The pipettor module in our microplate reader is open at the front. Please close it with a panel that keeps out stray light and comes off by hand for service. The whole module is tilted by hand, so weight counts.

Positions are in mm from the lower left corner of the module's front, x right and z up. The frame is 400 wide.

- Two upright flanges, x 0 to 20 and 380 to 400, carry the panel. Their M4 threads are at x 13 and 387, z 34 and 244.
- The roof's lower edge is at z 270.4.
- A tab of the floor, 30 wide, centred on x 266 and from z 0 to 2, sticks out 7 past the flanges.
- Two foam strips, 396 long and 8 thick, go behind the panel at z 2 to 12 and 262 to 272.

It carries no load beyond its screws and the foam. It is wiped with 70% ethanol. Quantity: 150 a year.

Nothing here needs a fold, since the flanges and foam do the sealing. The panel is therefore a flat 2 mm sheet of aluminium 5052, laser cut and anodised. At 400 x 270 x 2 mm it weighs 0.58 kg; steel would be 1.7 kg, all of it lifted with the module.

It covers the frame's full width and ends 0.4 mm below the roof's edge, where the upper foam strip closes the gap from behind.

A notch in the lower edge, 32 mm wide and 3 mm deep, lets the floor's tab through with 1 mm to spare at each side and above. The lower strip lies right behind the gap above the tab and blocks the light.

Four 4.5 mm holes match the threads in the flanges. They suit M4 wing screws, so no tool is needed. The corners are rounded to 3 mm.

The part in FreeCAD (millimetres):

```python
"""Front panel, drawn in the whole reader's coordinates.

The lower left corner of the module's front, from which the brief measures, is at x = 14, z = 166 here. The panel's outside faces -y.
"""

import FreeCAD as App
import Part
from FreeCAD import Vector

Y = Vector(0, 1, 0)
SHEET = 2
BOX_X = (14, 414)
MODULE_Y = 26
WALL_Y = 180
MODULE_Z = 166
PINS = [(280, 30), (280, WALL_Y + 3)]
FRONT_SCREWS = [(x, z) for x in (27, 401) for z in (200, 410)]
BROW_Z = 436


def slab(x, z, w, h, r):
    """Makes a sheet with rounded corners, its low corner at x, z."""
    box = Part.makeBox(w, SHEET, h, Vector(x, MODULE_Y - SHEET, z))
    corners = [e for e in box.Edges if e.BoundBox.YLength > SHEET / 2]
    return box.makeFillet(r, corners)


def holes(places, d):
    """Makes a cylinder through the sheet at each place."""
    return [Part.makeCylinder(d / 2, SHEET, Vector(x, MODULE_Y - SHEET, z), Y) for x, z in places]


panel = slab(BOX_X[0], MODULE_Z, BOX_X[1] - BOX_X[0], BROW_Z - MODULE_Z, 3)
panel = panel.cut(slab(PINS[0][0] - 32 / 2, MODULE_Z - 6 / 2, 32, 6, 1))
panel = panel.cut(holes(FRONT_SCREWS, 4.5))

result = panel
Part.show(result)
```
